For the valve cabinet on our lifting arm we need a door that keeps workshop dust out, 120 a year. The cabinet is a folded box, 287 mm wide and 387 mm high outside, and its open edge is to press into a foam strip, 5 mm thick and 10 mm wide, stuck inside the door. The door's outer face lies 5 mm in front of that edge.

Datum is the middle of the door. Two lift-off hinges stand on the left, 140 mm above and below it. Their pins are 155 mm out and 14 mm behind the outer face, and each has a 6 mm wide leaf that meets the door's side. A flush lock goes in 88 mm to the right: body 21.4 x 61.4 mm, upright, with two M4 screws 78 mm apart.

A shallow tray folded from 1.5 mm DC01 does the whole job. The four rims stiffen the face and shed dust past the joint, and the left one gives the hinges something to be welded to.

The rim is 18 mm deep. The hinge leaves meet it between 11 and 17 mm behind the face, so they land fully on it, and it overlaps the box by 13 mm. At 300 x 400 mm outside, the tray leaves 5 mm all round the box.

With 1.5 mm sheet, 3.5 mm remain for the 5 mm strip, so the box's edge squeezes it by 30 per cent.

The lock's opening is 22 x 62 mm, with two 4.5 mm holes. Everything is laser cut flat, the corners are relieved so the four folds do not collide, and the tray is powder coated after the hinges are on.

The part in build123d (millimetres):

```python
"""Door. Drawn face down."""

from functools import cache
from build123d import *

CLEAR = {4: 4.5, 5: 5.5, 6: 6.6, 8: 9, 10: 11, 12: 13.5, 16: 17.5, 20: 22}
SHEET_T = 1.5
DOOR_W = 300
DOOR_H = 400
DOOR_RIM = 18
LOCK_X, LOCK_CUTOUT, LOCK_SCREW_PITCH = 88, (22, 62), 78
ON_FLOOR = (Align.CENTER, Align.CENTER, Align.MIN)


def up(z):
    return Pos(0, 0, z)


def turn(angle):
    return Rot(0, 0, angle)


def ring(diameter, count, start=0):
    return [turn(start + 360 / count * k) * Pos(diameter / 2, 0) for k in range(count)]


def each(frames, *more):
    """Every place of one pattern within every place of another."""
    frames = frames if isinstance(frames, list) else [frames]
    if not more:
        return frames
    return [frame * place for frame in frames for place in each(*more)]


LOCK_SCREWS = ring(LOCK_SCREW_PITCH, 2, 90)


def channel(plane, span, height, t, lip=0):
    """Sheet folded up at both edges with an inside radius of t, and out again to a lip."""
    half = span / 2
    outside = [(half, 0), (half, height - t), (half + lip, height - t), (half + lip, height)] if lip else [(half, 0), (half, height)]
    right = [*outside, (half - t, height), (half - t, t)]
    bends = [(half, 0, 2 * t), (half - t, t, t)] + ([(half, height - t, t), (half - t, height, 2 * t)] if lip else [])
    with BuildSketch(plane) as section:
        Polygon(*right, *[(-x, y) for x, y in right[::-1]], align=None)
        for x, y, radius in bends:
            for side in (-1, 1):
                fillet(section.vertices().sort_by_distance((side * x, y, 0))[0], radius)
    return section.sketch


@cache
def tray(length, width, height, t, lip=0):
    """A folded tray on z = 0, with relieved corners; its long walls may have lips."""
    relief, gap = 3 * t, t + 0.2
    with BuildPart() as folded:
        Box(length - 4 * t, width - 4 * t, t, align=ON_FLOOR)
        extrude(channel(Plane.XZ, length, height - (2 * t if lip else 0), t), width / 2 - relief, both=True)
        extrude(channel(Plane.YZ, width, height, t, lip), length / 2 - relief, both=True)
        flat = height - (4 * t if lip else 2 * t)
        with Locations(*ring(length - t, 2)), Locations(up(2 * t)):
            Box(t, width - 2 * gap, flat, align=ON_FLOOR)
        with Locations(*ring(width - t, 2, 90)), Locations(up(2 * t)):
            Box(t, length - 2 * gap, flat, align=ON_FLOOR)
    return folded.part


def holes(places, diameter, depth=None):
    with Locations(*each(places)):
        Hole(diameter / 2, depth)


with BuildPart() as door:
    add(tray(DOOR_W, DOOR_H, DOOR_RIM, SHEET_T))
    with BuildSketch(), Locations((LOCK_X, 0)):
        RectangleRounded(*LOCK_CUTOUT, 2)
    extrude(amount=SHEET_T, mode=Mode.SUBTRACT)
    holes(each(Pos(LOCK_X, 0), LOCK_SCREWS), CLEAR[4])

result = door.part
```
